The underside of a rover's body has to be closed against dust. Battery and electronics stand on the frame, so nothing rests on this part. The origin is the middle of the frame, y along the rover with the front negative.

- Frame: 1,050 (x) by 1,220 (y). Slots for M6 nuts face down along x = ±505, y = ±590 and y = ±130.
- Sunk frame screws block these slots at (±505, ±470), (±505, ±590) and (±315, ±590); keep 30 away from them.
- The side skins hang down outside it and hide its long edges.
- A tow lug bolts up through it into the front slot, at (±50, −590), with M6 screws. The lug passes its pull to the frame.
- Mass: 5 kg at most.
- Two a year.

With no load but its own weight, the sheet can be thin. 1.2 mm of 5052 weighs 1.05 × 1.22 × 1.2 × 2.68 = 4.1 kg; the next common gauge, 1.5 mm, would come to 5.1 and miss the limit.

It is one flat laser-cut blank of the frame's full size, with 3 mm corners and no bends. One piece leaves no seam for dust. Sixteen screws hold it along the end rails and the two cross members, and ten more along the sides, never more than 300 mm apart on a rail. All of them lie at least 60 mm from the sunk frame screws.

The holes are 6.6 mm, so the slot nuts need no exact position. Two more at x = ±50 pass the tow lug's screws. The sheet is anodised.

The part in build123d (millimetres):

```python
"""Floor."""

from build123d import *

CLEAR = {3: 3.4, 4: 4.5, 5: 5.5, 6: 6.6, 8: 9.0}
FRAME_W = 1050
FRAME_L = 1220
PROFILE, PROFILE_R = 40, 3
RAIL_X = (FRAME_W - PROFILE) / 2
RAIL_Y = (FRAME_L - PROFILE) / 2
CROSS_Y = 130
FLOOR_T, FLOOR_SCREW_X, FLOOR_SCREW_Y = 1.2, (-380, -130, 130, 380), (-530, -300, 0, 300, 530)  # it only keeps the dust out
LUG_PITCH = 100
FLOOR_SCREWS = [(x, y) for x in FLOOR_SCREW_X for y in (-RAIL_Y, -CROSS_Y, CROSS_Y, RAIL_Y)] + [(x, y) for x in (-RAIL_X, RAIL_X) for y in FLOOR_SCREW_Y]
LUG_SCREWS = [(-LUG_PITCH / 2, 0), (LUG_PITCH / 2, 0)]

with BuildPart() as floor:
    with BuildSketch():
        RectangleRounded(FRAME_W, FRAME_L, PROFILE_R)
        with Locations(*FLOOR_SCREWS, *[(x, -RAIL_Y) for x, _ in LUG_SCREWS]):
            Circle(CLEAR[6] / 2, mode=Mode.SUBTRACT)
    extrude(amount=FLOOR_T)

result = floor.part
```
